A sliding stem that lets a robot's rear castor give way at the foot of a ramp.

- Datum: top face of the castor's steel pad, to which the stem is fixed.
- Guides: two flanged polymer bushes of 20 mm bore. The lower flange's underside is 68 mm above the datum, the upper flange's top 172 mm. Flanges are 30 mm across.
- Stroke: 20 mm upward from rest, with a positive stop at each end.
- A compression spring stands on the pad round the stem: 32 mm inside, 70 mm long at rest.
- A 30 mm washer above the upper bush must hold the stem at rest.
- Load: up to 320 N from the wheel, which touches the floor 136 mm below the datum and trails by 28 mm; 160 N sideways at the floor.
- Water, grit and detergent from below.
- Yearly need: 120.

One turned piece can be guide, stop and spring centre at once. The stem is 19.7 mm in diameter, 0.3 mm under the bushes' bore, so it slides with some dirt on it.

Below it is a foot 30 mm across and 48 mm high. It stops 20 mm short of the lower bush's flange, and that gap is the stroke. The foot also centres the spring, with 1 mm to spare all round. The whole piece is 172 mm long, so the washer lands on the upper flange at rest; an M8 thread 23 mm deep in the top takes its screw.

Bending is worst at the lower bush: 160 N × 204 mm plus 320 N × 28 mm makes 42 N m, or 55 MPa in the stem. 304 stainless carries that, resists the spray and welds to the pad. I blacken it after welding, because a thick paint would use up the play in the bushes.

The model, in OpenSCAD:

```openscad
// Plunger.

$fn = 96;
eps = 0.01;

CASTOR_H = 128;
CASTOR_PAD = [100, 80, 8];
CASTOR_TRAVEL = [0, 20];
CASTOR_SLEEVE = [40, 23, 100];
CASTOR_SLEEVE_LOW = 206;
GUIDE_D = 20;
GUIDE_PLAY = 0.3;
BUSH_FLANGE = 2;

// A body of revolution from (diameter, z) corners.
module turned(profile) {
    rotate_extrude()
        polygon([for (c = profile) [c[0] / 2, c[1]]]);
}

// A hole along z: from the origin down to a depth.
module bore(d, depth) {
    translate([0, 0, -depth])
        cylinder(d = d, h = depth + eps);
}

PLUNGER_LOW = CASTOR_H + CASTOR_PAD[2];
PLUNGER_TOP = CASTOR_SLEEVE_LOW + CASTOR_SLEEVE[2] + BUSH_FLANGE;
PLUNGER = [
    PLUNGER_TOP - PLUNGER_LOW,
    CASTOR_SLEEVE_LOW - BUSH_FLANGE - CASTOR_TRAVEL[1] - PLUNGER_LOW,
    30
];
GUIDE_THREAD = 23;

function guide_profile(length, foot, wide) =
    let (d = GUIDE_D - GUIDE_PLAY)
    [[0, 0], [wide, 0], [wide, foot], [d, foot], [d, length - 1], [d - 2, length], [0, length]];

difference() {
    turned(guide_profile(PLUNGER[0], PLUNGER[1], PLUNGER[2]));
    translate([0, 0, PLUNGER[0]])
        bore(8, GUIDE_THREAD);
}
```
